- Half of a sealed air cushion on a gripper finger. Two halves are joined at the rim, and no air line reaches them.
- Datum: the middle of the rim plane.
- One half lies on the finger's flat blade and is held there by two polyethylene buttons with 10 mm heads. They sit 12 mm apart, along the finger's pivot direction.
- The other half presses on a mug handle 9 mm wide, which may hang askew.
- Grip force is about 9 N a pad, and the handle should sink in by a few millimetres to resist twisting.
- Indoors, with clean and dry mugs.
- 20 a year.

Soft film wraps round a tilted handle where a rigid pad would touch at one edge. LDPE of 0.25 mm does this, and it heat-seals both to its twin and to the buttons.

Each wall is vacuum-formed as a shallow oval dome, 6.5 mm high, so the finished cushion is 13 mm thick and the handle can sink in without reaching the blade. The same shape serves for both halves, which means one tool.

The top is a flat oval of 22 × 38 mm. Two button heads together cover 10 × 22 mm, so they fit on it with room for their seals. On the gripping side the same flat gives a long contact along the handle, which is what resists twist. The sides slope outward to the rim, so the part lifts off its tool easily. A 2 mm flange all round takes the seam and makes the outline 38 × 60 mm.

The part in build123d (millimetres):

```python
"""Pad wall. Two of these, sealed round the rim with air in them, are a finger's cushion."""

from build123d import *

FILM = 0.25
SEAM = 2
PAD_ROWS = ((17, 28, 0), (16, 26.3, 2.4), (14, 23.3, 4.7), (11, 19, 6.5))  # half length, half height, rise


def pad_outline():
    with BuildSketch() as outline:
        Ellipse(PAD_ROWS[0][0] + SEAM, PAD_ROWS[0][1] + SEAM)
    return outline.sketch


def pad_dome(wall):
    with BuildPart() as dome:
        for half_l, half_h, rise in PAD_ROWS:
            with BuildSketch(Plane.XY.offset(rise - wall)):
                Ellipse(half_l - wall / 3, half_h - wall / 3)
        loft()
    return dome.part


outline, outside, inside = pad_outline(), pad_dome(0), pad_dome(FILM)
with BuildPart() as wall:
    extrude(outline, amount=FILM, dir=(0, 0, 1))
    add(outside)
    add(inside, mode=Mode.SUBTRACT)

result = wall.part
```
